Two of these, face to face, hold the root of a quadcopter's arm between two decks. One shape must serve above and below. We need 48,000 a year.

Datum: the tube's axis (x, outward) and the middle of the clamp screws.

- Tube: 16 mm outside, 14 inside, its inner end at x = -10.5. A 3 mm hole runs vertically through it at x = 0.
- Decks: inner faces 14 mm above and below the axis, 2 mm thick, each with a window 10 mm (x) by 8 mm.
- Four M3 screws pass through both decks, on 12 (x) x 22 mm.

The motor pushes up with 13 N, 173 mm out from the datum. The tube may neither turn nor pull out, because the motor must stand upright. Power leads run out of the tube's inner end and must not chafe. The pair should stay on the tube by itself until the decks are on.

At 48,000 a year one injection mould pays, and a half that mates with its own copy needs only one shape. PA6-GF30 carries the 2.25 N m, which puts at most 2,250 / 12 / 2 = 94 N on a screw.

The halves stop 0.6 mm apart, so they squeeze the tube and do not meet each other. A conical pip, 3.0 mm across at the seat, fills the tube's hole; it sets the angle and blocks pull-out. Collars lengthen the seat beyond the 18 mm body, which steadies the tube. A lip covers the tube's cut edge where the leads come out.

A 9.7 x 7.7 mm boss keys into the deck's window. Pockets from the deck side leave a 2 mm skin round the seat, to keep the walls even. The boss's recess goes 6 mm deep, which leaves 2 mm under the boss too; a recess of 3.6 mm would leave 4.4 mm there, which can sink or form voids behind the pip.

A hook on one side and a catch on the other hold the pair during assembly. They stand 0.3 mm clear once clamped, so they carry no flight load.

CAD program (build123d, mm):

```python
"""Root clamp. The upper half, about the tube's axis (x) and the middle of its four screws. Turned over, it is the lower half."""

import math
from build123d import *

SHEET = 2
PLATE_GAP = 28
TUBE_D = 16
TUBE_WALL = 1
M3_CLEAR = 3.2
DRAFT, LEAST_DRAFT, SHUT_OFF = 1, 0.6, 3.5  # edges along which the halves of a mould shut on each other lean by SHUT_OFF
LEAD_IN = 0.4
CLAMP_AT = 77
CLAMP_SCREWS = (12, 22)  # along and across the arm
WINDOW, WINDOW_R = (10, 8), 1.5
CLAMP_L, CLAMP_W, CLAMP_SPLIT = 18, 28.6, 0.6
CLAMP_NOTCH_W, CLAMP_NOTCH_Y = 4.6, 10.2
COLLAR_D, COLLAR_X, INNER_COLLAR_X = 19.6, 14.5, -11.7
CLAMP_POCKETS = [(6.4, 0, 2.4, 15.2), (0, 6.7, 7.2, 3.4)]  # x, y, length, width
CLAMP_SKIN, BOSS_PLAY, BOSS_RIM, BOSS_RECESS = 2, 0.15, 1.1, 6  # the recess, too, stops CLAMP_SKIN short of the seat
HOOK_X, HOOK_T, HOOK_Y, HOOK_W = 0.1, 0.9, 11.2, 2.1
HOOK_TOP, HOOK_ROOT, HOOK_CATCH, HOOK_TIP, HOOK_BARB, HOOK_PLAY = 9, 5.5, 1.7, -3.6, 0.5, 0.3
PIP_D = 3.1
PIP_TIP = 2.6
PIP_H = 1.2
TUBE_END_PLAY = 0.4  # the pips place the tube, whatever its sawn length
ARM_START = 66.5
BOTTOM = (Align.CENTER, Align.CENTER, Align.MIN)


def both(points):
    """The points and their mirror images across x = 0."""
    return sorted({(s * x, y) for x, y in points for s in (1, -1)})


def quarters(points):
    """The points in all four quarters."""
    return sorted({(x, s * y) for x, y in both(points) for s in (1, -1)})


def sides(x, y):
    return [(x, y), (x, -y)]


split_z, face_z, bore = CLAMP_SPLIT / 2, PLATE_GAP / 2, TUBE_D / 2
lean = COLLAR_D / 2 * math.tan(math.radians(DRAFT))
with BuildPart() as pockets:
    with BuildSketch(Plane.XY.offset(face_z)):
        for x, y, length, width in CLAMP_POCKETS:
            with Locations(quarters([(x, y)])):
                RectangleRounded(length, width, 0.8)
    extrude(amount=-face_z + 1, taper=DRAFT)
    Cylinder(bore + CLAMP_SKIN, 2 * CLAMP_L, rotation=(0, 90, 0), mode=Mode.SUBTRACT)
with BuildPart() as collars:
    with BuildSketch():
        r, foot = COLLAR_D / 2, CLAMP_L / 2
        Polygon((INNER_COLLAR_X - 1, 0), (COLLAR_X + 1, 0), (COLLAR_X + 1, r - 1.6), (COLLAR_X - 0.6, r), (foot + 1.1, r), (foot - 0.5, r + 1.6), (0, r + 1.6), (0, r - 0.3), (INNER_COLLAR_X - 1, r - 0.3), align=None)
    revolve(axis=Axis.X)
    with BuildSketch(Plane.XZ):
        Polygon((INNER_COLLAR_X, split_z), (COLLAR_X, split_z), (COLLAR_X - lean, face_z - 1), (INNER_COLLAR_X + lean, face_z - 1), align=None)
    extrude(amount=CLAMP_W, both=True, mode=Mode.INTERSECT)
    Box(CLAMP_L - 2, CLAMP_W, PLATE_GAP, mode=Mode.SUBTRACT)
with BuildPart() as clamp:
    with BuildSketch(Plane.XY.offset(split_z)) as plan:
        Rectangle(CLAMP_L, CLAMP_W)
        chamfer(plan.vertices().group_by(Axis.X)[0], 1.8)
        fillet(plan.vertices().group_by(Axis.X)[-1], 1.6)
        with Locations(sides(0, CLAMP_W / 2)):
            Rectangle(CLAMP_NOTCH_W, CLAMP_W - 2 * CLAMP_NOTCH_Y, mode=Mode.SUBTRACT)
        chamfer([v for v in plan.vertices() if abs(v.Y) > CLAMP_W / 2 - 0.1 and abs(v.X) < CLAMP_NOTCH_W], 0.8)
    extrude(amount=face_z - split_z, taper=DRAFT)
    add(collars.part)
    # gusset over the outer collar
    with BuildSketch(Plane.XZ):
        Polygon((CLAMP_L / 2 - 1, bore + 1), (COLLAR_X - 1.2, bore + 1), (COLLAR_X - 1.3, COLLAR_D / 2), (CLAMP_L / 2 - 1, face_z - 1), align=None)
    extrude(amount=0.7, both=True)
    add(pockets.part, mode=Mode.SUBTRACT)
    # the boss keys into the plate's window
    boss = [size - 2 * BOSS_PLAY for size in WINDOW]
    with BuildSketch(Plane.XY.offset(face_z)):
        RectangleRounded(*boss, WINDOW_R)
    extrude(amount=SHEET, taper=2 * DRAFT)
    with BuildSketch(Plane.XY.offset(face_z + SHEET)):
        RectangleRounded(boss[0] - 2 * BOSS_RIM, boss[1] - 2 * BOSS_RIM, 0.8)
    extrude(amount=-BOSS_RECESS, taper=3 * DRAFT, mode=Mode.SUBTRACT)
    # tube seat with a lead-in, a lip over the tube's cut edge, and the pip
    with BuildSketch():
        stop = ARM_START - CLAMP_AT - TUBE_END_PLAY
        Polygon((-CLAMP_L, 0), (CLAMP_L, 0), (CLAMP_L, bore + LEAD_IN), (COLLAR_X, bore + LEAD_IN), (COLLAR_X - 2 * LEAD_IN, bore), (stop, bore), (stop, bore - TUBE_WALL), (-CLAMP_L, bore - TUBE_WALL), align=None)
    revolve(axis=Axis.X, mode=Mode.SUBTRACT)
    with Locations((0, 0, bore - PIP_H)):
        Cone(PIP_TIP / 2, PIP_D / 2, PIP_H + 0.3, align=BOTTOM)
    with BuildSketch(Plane.XY.offset(split_z)):
        with GridLocations(*CLAMP_SCREWS, 2, 2):
            Circle(M3_CLEAR / 2)
    extrude(amount=face_z, taper=-LEAST_DRAFT, mode=Mode.SUBTRACT)
    # a hook on one side and its catch on the other keep the pair on the tube until the screws are in
    back, barb = HOOK_X + HOOK_T, -HOOK_CATCH - HOOK_PLAY
    with BuildPart():
        with BuildSketch(Plane.XZ.offset(-HOOK_Y)):
            Polygon((back, HOOK_TOP), (HOOK_X, HOOK_TOP), (HOOK_X, barb), (HOOK_X - HOOK_BARB, barb), (HOOK_X - HOOK_BARB, barb - 0.3), (HOOK_X + 0.2, HOOK_TIP), (back, HOOK_TIP), align=None)
        extrude(amount=-HOOK_W)
        with BuildSketch(Plane.YZ):  # it tapers toward its barb
            Polygon((HOOK_Y, HOOK_ROOT), (HOOK_Y, HOOK_TIP), (HOOK_Y + (HOOK_ROOT - HOOK_TIP) * math.tan(math.radians(SHUT_OFF)), HOOK_TIP), align=None)
        extrude(amount=CLAMP_NOTCH_W, both=True, mode=Mode.SUBTRACT)
    with Locations((HOOK_X, CLAMP_NOTCH_Y - 0.5, HOOK_ROOT)):
        Box(HOOK_T, HOOK_Y - CLAMP_NOTCH_Y + 0.5, HOOK_TOP - HOOK_ROOT, align=Align.MIN)
    with Locations((HOOK_X - 0.1, -CLAMP_NOTCH_Y + 0.5, split_z)):
        Box(CLAMP_NOTCH_W / 2 + 0.5, HOOK_Y + HOOK_W - CLAMP_NOTCH_Y + 0.5, HOOK_CATCH - split_z, align=(Align.MAX, Align.MAX, Align.MIN))

result = clamp.part
```
